The moving table of a lead screw slide joins a ball block, a nut and the user's load. Datum: the centre of the block's top face.

- Block: 20 wide, 29 long over its wipers, with 0.7 mm screw heads beyond. Four M3 threads, only 3 deep, 10 apart along the travel and 15 across.
- Screw axis: 5.5 above the datum, within a 0.04 zone of the block's seat and side.
- Brass nut: body 9, 12 long in all. Its flange is 22 across, 3.5 thick, with flats 10.5 apart above and below, and takes two M2x5 screws 7 either side of the axis. It enters from the motor's end and must not stand out.
- Base walls, 27 to 30 apart, reach 1.5 below the datum.
- Load: 2.5 kg on four M3 threads, 20 square, on top.
- The table strikes the end plates first. They are 283 apart and travel is 250, so at most 33 long.
- 2,000 a year.

Three faces have to agree: the block's seat, the nut's bore and the load face. I mill them from one piece of 6061 bar, 32 x 30 x 14 mm. The 32 length covers the block's screw heads and leaves 251 of travel.

A recess 1 mm deep and 20.1 wide takes the block, which is pushed against one side, and a small lug at the far end sets it under its screw holes. The underside then runs 0.5 above the base's walls.

The nut is piloted in a 9 mm bore. Its flange pocket is 3.6 deep, so the 3.5 flange lies 0.1 inside the face. The pocket is open below, because a closed one would break into the block's recess anyway.

Counterbores 3.7 deep hide the M3x12 block screws and let them enter 2.7 of the 3 mm of thread. The load threads are 10 deep and end inside the metal.

The part in CadQuery (millimetres):

```python
"""Carriage. The underside lies on z = 0, 1 below the brief's datum, and +X points to the motor."""

from math import radians, sqrt, tan
import cadquery as cq

PITCH = {1.6: 0.35, 2: 0.4, 2.5: 0.45, 3: 0.5}
COUNTERBORE = {2: 4.4, 2.5: 4.7, 3: 6}
CLEARANCE = {2: 2.4, 2.5: 2.7, 3: 3.4}
EDGE = 0.2
LEAD_IN = 0.3
WIDTH = 30
SEAT_Z = 5.5  # the underside of the block's rail; like AXIS_Z and CARRIAGE_TOP, a height above the base's underside
AXIS_Z = 21
BLOCK_W = 20
BLOCK_H = 10
BLOCK_L = 19
BLOCK_HOLE_X = 10
BLOCK_HOLE_Y = 15
BLOCK_CAP_T, WIPER_T = 4, 1
BLOCK_FACE = BLOCK_L / 2 + BLOCK_CAP_T + WIPER_T
CARRIAGE_L, CARRIAGE_H, CARRIAGE_TOP = 32, 14, 28.5
CARRIAGE_Z = CARRIAGE_TOP - CARRIAGE_H
BLOCK_RECESS_W, BLOCK_RECESS = BLOCK_W + 0.1, SEAT_Z + BLOCK_H - CARRIAGE_Z  # the block is pushed against its near side
BLOCK_STOP_W = 8  # a lug at the recess's far end sets the block under the screw holes
CARRIAGE_SINK = 3.7
LOAD_PITCH = 20
LOAD_TAP = 10
NUT_BORE = 9
FLANGE_D = 22
FLANGE_W = 10.5
FLANGE_R = 2
FLANGE_PLAY, FLANGE_RECESS = 0.3, 3.6
NUT_SCREW_Y = 7
NUT_TAP = 3.9


def rectangle_points(dx, dy):
    return [(i * dx / 2, j * dy / 2) for i, j in ((1, 1), (-1, 1), (-1, -1), (1, -1))]


BLOCK_POINTS = rectangle_points(BLOCK_HOLE_X, BLOCK_HOLE_Y)
LOAD_POINTS = rectangle_points(LOAD_PITCH, LOAD_PITCH)
NUT_POINTS = [(side * NUT_SCREW_Y, 0) for side in (-1, 1)]


def drill_depth(d, thread):
    """Full-diameter depth of the tap drill under a blind thread."""
    return thread + 1.5 * PITCH[d]


def tapped(d, thread):
    """The room of a blind tapped hole under z = 0, ending in the drill's point."""
    drill_r, depth = (d - PITCH[d]) / 2, drill_depth(d, thread)
    return (
        cq.Workplane("XZ")
        .polyline([
            (0, 0),
            (d / 2, 0),
            (d / 2, -thread),
            (drill_r, -thread),
            (drill_r, -depth),
            (0, -depth - drill_r / tan(radians(70))),
        ])
        .close()
        .revolve(360, (0, 0, 0), (0, 1, 0))
    )


def tapped_holes(plane, points, d, thread):
    hole = tapped(d, thread).val()
    return plane.pushPoints(points).eachpoint(lambda loc: hole.moved(loc), useLocalCoordinates=True)


def flange_recess(plane, play, depth):
    """The flange's room, flat on top and open below."""
    r, top = FLANGE_D / 2 + play, FLANGE_W / 2 + play
    x = sqrt(r**2 - top**2)
    return (
        plane.moveTo(-x, top)
        .threePointArc((0, -r), (x, top))
        .close()
        .extrude(-depth)
        .edges("|X and >Z")
        .fillet(FLANGE_R + play)
    )


top_face = cq.Workplane("XY", origin=(0, 0, CARRIAGE_H))
nut_face = cq.Workplane("YZ", origin=(CARRIAGE_L / 2, 0, AXIS_Z - CARRIAGE_Z))
nut_seat = cq.Workplane("YZ", origin=(CARRIAGE_L / 2 - FLANGE_RECESS, 0, AXIS_Z - CARRIAGE_Z))

block_recess = cq.Workplane(origin=(0, -BLOCK_W / 2, 0)).box(
    CARRIAGE_L, BLOCK_RECESS_W, BLOCK_RECESS, centered=(True, False, False)
)
block_stop = cq.Workplane(origin=(-CARRIAGE_L / 2, 0, 0)).box(
    CARRIAGE_L / 2 - BLOCK_FACE, BLOCK_STOP_W, BLOCK_RECESS, centered=(False, True, False)
)

carriage = (
    cq.Workplane()
    .rect(CARRIAGE_L, WIDTH)
    .extrude(CARRIAGE_H)
    .edges("|Z")
    .fillet(EDGE)
    .faces(">Z")
    .edges()
    .chamfer(EDGE / 2)
    .cut(block_recess)
    .edges(cq.selectors.BoxSelector((-1, -BLOCK_W / 2 - 1, -0.1), (1, BLOCK_W / 2 + 1, 0.1)))
    .chamfer(LEAD_IN)
    .union(block_stop)
)
carriage = (
    carriage.copyWorkplane(top_face)
    .pushPoints(BLOCK_POINTS)
    .cboreHole(CLEARANCE[3], COUNTERBORE[3], CARRIAGE_SINK)
    .cut(tapped_holes(top_face, LOAD_POINTS, 3, LOAD_TAP))
    .cut(flange_recess(nut_face, FLANGE_PLAY, FLANGE_RECESS))
)
carriage = (
    carriage.copyWorkplane(nut_seat)
    .cskHole(NUT_BORE, NUT_BORE + 2 * LEAD_IN, 90)
    .cut(tapped_holes(nut_seat, NUT_POINTS, 2, NUT_TAP))
)

result = carriage
```
